On this machine a throwing arm is held back by its tip, which pushes up against a small pad until the coach slides the pad away. You are designing the pad.

It sits on the lower end of a nearly upright M8 screw, which raises and lowers it to trim the pitch. A thin M8 nut above locks it. The handle's face is 23 mm from the screw's axis. The arm's tip is glass-filled nylon, 24 mm wide across the handle, with its middle 4 mm to one side of the screw's axis. It presses along the screw with 125 N; allow for 150. It slides off sideways under that load, up to 100,000 times, and must neither stick nor unscrew the pad. The machine is used dry, wet and dusty. One per machine, 4,000 a year.

Sliding under load asks for a slippery, tough face, and the screw asks for a strong thread. So the pad is acetal, moulded round a standard M8 steel nut.

The face is 30 mm across, wider than the 24 mm tip, and clears the handle by 8 mm. It is domed to a radius of 120 mm. A flat face could be caught at its edge, where friction has a long lever to turn the pad on its thread. The dome keeps contact near the screw's axis, and the rounded rim lets the tip slide off. As the tip sits 4 mm off centre, one of its edges reaches the pad's rim, but there the dome has fallen away from it.

Below the nut 3.5 mm of solid acetal takes the push. Round it, the pad is cored from above to a 2.5 mm outer wall and six ribs, so that it cools evenly and does not sink. A simple two-plate mould makes it, with the nut laid in by hand. Wear is to be tested.

The model, in FreeCAD:

```python
"""Catch pad. A ribbed button moulded round an M8 nut that stands on z = 0; it is domed, so that the arm's tip can't turn it."""

import math

import FreeCAD as App
import Part
from FreeCAD import Vector

DRAFT = 1
PAD_D, PAD_FLOOR, PAD_DOME = 30, 3.5, 120
FLATS = {6: 10, 8: 13, 10: 16}
NUT = {6: 5.2, 8: 6.8, 10: 8.4}


def polar(radius, degrees):
    a = math.radians(degrees)
    return Vector(radius * math.cos(a), radius * math.sin(a), 0)


def hex_body(d, height):
    corner = FLATS[d] / 2 / math.cos(math.radians(30))
    outline = Part.makePolygon([polar(corner, 60 * (i % 6)) for i in range(7)])
    prism = Part.Face(outline).extrude(Vector(0, 0, height))
    body = Part.makeCylinder(FLATS[d] * 0.6, height)
    rims = [e for e in body.Edges if isinstance(e.Curve, Part.Circle)]
    return body.makeChamfer(FLATS[d] * 0.09, rims).common(prism)


wall, hub, ribs = 2.5, 19, 6
rib_width, corner_radius = 2, 0.8

cone = Part.makeCone(
    PAD_D / 2 - 0.3, PAD_D / 2, NUT[8] + 2 * PAD_FLOOR, Vector(0, 0, -2 * PAD_FLOOR)
)
dome = Part.makeSphere(PAD_DOME, Vector(0, 0, PAD_DOME - PAD_FLOOR))
pad = cone.common(dome)
side = [f for f in pad.Faces if isinstance(f.Surface, Part.Cone)][0]
rim = min(side.Edges, key=lambda e: e.CenterOfMass.z)
pad = pad.makeFillet(wall, [rim])

# The centres of a pocket's corner radii span its core; offsetting the core rounds the corners
pitch = 360 / ribs
r_out = PAD_D / 2 - wall - corner_radius
r_in = hub / 2 + corner_radius
a_out = math.degrees(math.asin((rib_width / 2 + corner_radius) / r_out))
a_in = math.degrees(math.asin((rib_width / 2 + corner_radius) / r_in))
p1, p2 = polar(r_in, a_in), polar(r_out, a_out)
p3, p4 = polar(r_out, pitch - a_out), polar(r_in, pitch - a_in)
core = Part.Wire([
    Part.LineSegment(p1, p2).toShape(),
    Part.Arc(p2, polar(r_out, pitch / 2), p3).toShape(),
    Part.LineSegment(p3, p4).toShape(),
    Part.Arc(p4, polar(r_in, pitch / 2), p1).toShape(),
])

inset = NUT[8] * math.tan(math.radians(DRAFT))
floor = core.makeOffset2D(corner_radius - inset).Wires[0]
mouth = core.makeOffset2D(corner_radius).Wires[0]
mouth.translate(Vector(0, 0, NUT[8]))
pocket = Part.makeLoft([mouth, floor], True, True)
for i in range(ribs):
    pad = pad.cut(pocket.rotated(Vector(0, 0, 0), Vector(0, 0, 1), i * pitch))

pad = pad.cut(hex_body(8, NUT[8]))

result = pad
Part.show(result)
```
